- Covers the windows in the front or rear wall of a pool robot's debris basket, from inside. Water flows out through it; grit over 0.2 mm stays in.
- Basket: polypropylene, 2.5 mm walls. Datum: the wall's centre line and the basket's underside.
- Windows: from 4 to 41 and 47 to 83 mm on each side of the centre line, in two rows at heights 20 to 74 and 82 to 136 mm.
- The front wall is nearly upright. The rear one leans out by 14 degrees.
- Flat wall inside: 92 mm to each side, up to a height of 153 mm.
- Chlorinated water, wet leaves, rinsing with a hose.
- 40,000 a year, two in each basket.

One panel can serve both walls if it is long enough for the leaning one. I make it 176 x 131 mm, set 14 mm above the basket's underside. It then overlaps the windows by 5 mm at the sides, 6 mm below and at least 5 mm above, and stays on the flat of the wall.

The material is woven polyester, 0.5 mm thick, with 180 micron openings, so grit of 0.2 mm is held. Polyester doesn't fuse to polypropylene, but under a hot tool the basket's plastic melts through the weave and locks it. The overlap is there for that weld, and the bars between the windows give it further lines to hold on.

Panels are cut from the roll with a steel-rule die. The corners have a 3 mm radius. There are no holes or folds, and either face can go to the wall.

The model, in CadQuery:

```python
"""End mesh, drawn flat: x from the wall's centre line, y up the wall from the panel's lower edge, which sits 14 mm above the basket's underside.
WINDOW_ROWS gives heights above the pool floor, which lies 22 mm below that underside."""

import cadquery as cq

WINDOW_COLUMNS, WINDOW_ROWS = ((4, 41), (47, 83)), ((42, 96), (104, 158))
MESH = 0.5

MESH_Z = WINDOW_ROWS[0][0] - 6, WINDOW_ROWS[1][1] + 7
MESH_X = WINDOW_COLUMNS[1][1] + 5

panel = (
    cq.Workplane("XY")
    .box(2 * MESH_X, MESH_Z[1] - MESH_Z[0] + 2, MESH, centered=(True, False, False))
    .edges("|Z")
    .fillet(3)
)

result = panel
```
